- Job: supports the front edge of a removable lid, flush with the fixed top of an instrument cover.
- Datum: the rear edge of the fixed top; x to the right from the cover's middle plane, y to the rear, z from the underside of the sheet.
- Fixed top: 1.5 mm steel sheet. Its underside is flat for only 7.6 mm ahead of the edge; then it bends down.
- Lid: 1.5 mm steel sheet, 99.5 mm wide, from x = -79 to 20.5, starting 0.3 mm behind the edge. It lifts off upward.
- No screw may show on the top face, which is painted after the two are joined.
- Load: a hand resting on the lid, about 50 N along its front edge.
- Indoor laboratory, occasional splashes.
- 150 a year.

A flat strip under the joint is enough: half is fixed to the cover, half carries the lid. Because the lid and the fixed top are equally thick, resting both on one flat face makes them flush without adjustment.

The strip reaches 7.5 mm forward, which uses the flat part of the cover and stops before its bend. To the rear it reaches 10 mm, so the lid rests on 9.7 mm. It is as long as the lid is wide, 99.5 mm, and also closes the 0.3 mm gap from below.

Spot welds in 1.5 mm sheet want about 15 mm of overlap, twice what the bend leaves. So the strip is TIG-welded from below along its front edge, in five stitches 12 mm long, and any mark on top is dressed before painting.

A 50 N hand load about 5 mm behind the edge is 12.5 mm from this weld and makes 625 N mm. That is 17 MPa on the strip's 37 mm³ section, and 63 MPa on the stitches, which have 10 mm³ at a 1 mm throat. DC01 yields at 140 MPa or more, so 1.5 mm sheet will do. DC01 like the cover's own steel welds well, leaves no screw on top and takes the same powder coat. It is laser-cut with 2 mm corner rounds and needs no bend.

The model, in build123d:

```python
"""Lid ledge."""

import math
from build123d import *

RIGHT = (1, 0, 0)
BACK = (0, 1, 0)
UP = (0, 0, 1)
THIN = 1.5
LID_X = (-79, 20.5)


def outline(corners):
    """A sketch through corners (u, v), or (u, v, radius) where the corner is rounded."""
    points, stops = [Vector(c[0], c[1]) for c in corners], []
    for k, corner in enumerate(corners):
        here, radius = points[k], corner[2] if len(corner) > 2 else 0
        back, on = (points[k - 1] - here).normalized(), (points[(k + 1) % len(points)] - here).normalized()
        half = math.radians(back.get_angle(on)) / 2
        run = radius / math.tan(half)
        stops.append((here + back * run, here + (back + on).normalized() * (radius / math.sin(half) - radius), here + on * run) if radius else (here, None, here))
    edges = []
    for (start, middle, end), following in zip(stops, stops[1:] + stops[:1]):
        if middle is not None:
            edges.append(Edge.make_three_point_arc(start, middle, end))
        if (following[0] - end).length > 1e-6:
            edges.append(Edge.make_line(end, following[0]))
    return Face(Wire(edges))


def box_outline(u0, u1, v0, v1, radius=0):
    return outline([(u0, v0, radius), (u1, v0, radius), (u1, v1, radius), (u0, v1, radius)])


def prism(sketch, axis, start, end, mode=Mode.ADD):
    """Extrudes a sketch along x (drawn in y, z), y (in x, z) or z (in x, y)."""
    plane, way = {"x": (Plane.YZ.offset(start), RIGHT), "y": (Plane.XZ.offset(-start), BACK), "z": (Plane.XY.offset(start), UP)}[axis]
    extrude(plane * sketch, amount=end - start, dir=way, mode=mode)


with BuildPart() as ledge:
    prism(box_outline(LID_X[0], LID_X[1], -7.5, 10, 2), "z", -THIN, 0)

result = ledge.part
```
